Power for the last axis of a robot has to travel the length of its forearm, inside a turning tube with a 26.9 mm bore: 23 N·m, 48 at peak, at up to 2,220 rpm. Measured back from the wrist centre, the front gear's splined bore runs from 35 to 80 mm and the rear gear's from 1,822 to 1,860 mm; both have 19 involute teeth of module 0.8 and 20° pressure angle. Four bearings of 17 mm bore, bedded in the tube at 420, 780, 1,140 and 1,500 mm, are slipped over the shaft from its end and bonded to it. One end must be free to slide as the forearm warms; 400 a year are needed.

Whirling decides more than torque. Without support between its ends, a 17 mm steel shaft of this length would whirl near 650 rpm. With the four bearings the longest span is about 360 mm and the limit rises to about 15,000 rpm, far above 2,220. A solid bar is therefore enough, and no tube is needed.

The shaft is 1,824 mm long, ground to 16.96 mm so that the bearings slide on. The splines are 16.8 mm over their tips, just less than the shaft, so a bearing passes over them.

Each end is hobbed over 46 mm. Behind the teeth a rounded neck, 13 mm across, gives the hob room to run out. It is the weakest section: 16 × 23,000 / (π × 13³) = 53 MPa, and about 110 at peak, which C45 bears without hardening.

The rear spline is bonded into its gear, and the front one slides.

The model, in FreeCAD:

```python
"""J6 drive shaft. Z runs back from its front end, which lies 36 mm behind the wrist centre."""

import math
import FreeCAD as App
import Part
from FreeCAD import Vector

ORIGIN, Z = Vector(0, 0, 0), Vector(0, 0, 1)
FOREARM_LENGTH = 1700
EDGE = 0.5  # chamfer of turned edges and milled rims
SLIP = 0.04  # off the shaft, for a sliding fit
PRESSURE_ANGLE = 20
SPLINE_MODULE, SPLINE_PLAY, SPLINE_L, RELIEF_L, RELIEF_R = 0.8, 0.05, 46, 9, 3.175  # involute splines, and the neck that the hob runs out in
D, TEETH, FRONT, REAR = 17 - SLIP, 19, 36, 160  # teeth of its splines, front end behind the wrist centre, rear end behind the elbow, which is FOREARM_LENGTH behind the wrist centre


def half_gap(module, teeth, radius, backlash):
    """Half the angle between two involute teeth at a radius."""
    pitch_r, pressure = module * teeth / 2, math.radians(PRESSURE_ANGLE)
    roll = math.acos(min(1, pitch_r * math.cos(pressure) / radius))
    return math.pi / 2 / teeth + backlash / 2 / pitch_r - (math.tan(pressure) - pressure) + math.tan(roll) - roll


def spur_gaps(module, teeth, backlash, start, end):
    """The gaps between the teeth, as a list of solids."""
    root, past = module * (teeth / 2 - 1.25), module * (teeth / 2 + 1.25)
    foot = max(module * teeth / 2 * math.cos(math.radians(PRESSURE_ANGLE)), root + 0.1 * module)
    flank = []
    for r in (root, foot, (foot + past) / 2, past):
        a = half_gap(module, teeth, r, backlash)
        flank.append(Vector(r * math.cos(a), r * math.sin(a), start))
    other = [Vector(p.x, -p.y, p.z) for p in flank]
    edges = [
        Part.LineSegment(flank[1], flank[0]).toShape(),
        Part.LineSegment(flank[0], other[0]).toShape(),
        Part.LineSegment(other[0], other[1]).toShape(),
        Part.Arc(other[1], other[2], other[3]).toShape(),
        Part.LineSegment(other[3], flank[3]).toShape(),
        Part.Arc(flank[3], flank[2], flank[1]).toShape(),
    ]
    gap = Part.Face(Part.Wire(edges)).extrude(Vector(0, 0, end - start))
    return [gap.rotated(ORIGIN, Z, (k + 0.5) * 360 / teeth) for k in range(teeth)]


def relief(neck, middle):
    """The ring that leaves a neck behind a spline."""
    r, low, high = neck / 2 + RELIEF_R, middle - RELIEF_L / 2, middle + RELIEF_L / 2
    inner, outer = r - RELIEF_R, r + RELIEF_R
    edges = [
        Part.Arc(Vector(inner, 0, low), Vector(r, 0, low - RELIEF_R), Vector(outer, 0, low)).toShape(),
        Part.LineSegment(Vector(outer, 0, low), Vector(outer, 0, high)).toShape(),
        Part.Arc(Vector(outer, 0, high), Vector(r, 0, high + RELIEF_R), Vector(inner, 0, high)).toShape(),
        Part.LineSegment(Vector(inner, 0, high), Vector(inner, 0, low)).toShape(),
    ]
    return Part.Face(Part.Wire(edges)).revolve(ORIGIN, Z, 360)


length = FOREARM_LENGTH + REAR - FRONT
tip = SPLINE_MODULE * (TEETH + 2)
neck = SPLINE_MODULE * (TEETH - 2.75)
middles = (SPLINE_L + RELIEF_L / 2, length - SPLINE_L - RELIEF_L / 2)

# (diameter, height) points of the turned blank
points = [
    (0, 0),
    (tip - 2 * EDGE, 0),
    (tip, EDGE),
    (tip, middles[0]),
    (D, middles[0]),
    (D, middles[1]),
    (tip, middles[1]),
    (tip, length - EDGE),
    (tip - 2 * EDGE, length),
    (0, length),
    (0, 0),
]
half = Part.Face(Part.makePolygon([Vector(d / 2, 0, z) for d, z in points]))
half.rotate(ORIGIN, Z, 180 / TEETH)  # the seam falls in a gap, so that no tooth is split
piece = half.revolve(ORIGIN, Z, 360)

# From and to of the spline on each end
for start, end in [(0, SPLINE_L), (length - SPLINE_L, length)]:
    piece = piece.cut(Part.makeCompound(spur_gaps(SPLINE_MODULE, TEETH, SPLINE_PLAY, start, end)))
for middle in middles:
    piece = piece.cut(relief(neck, middle))

result = piece
Part.show(result)
```
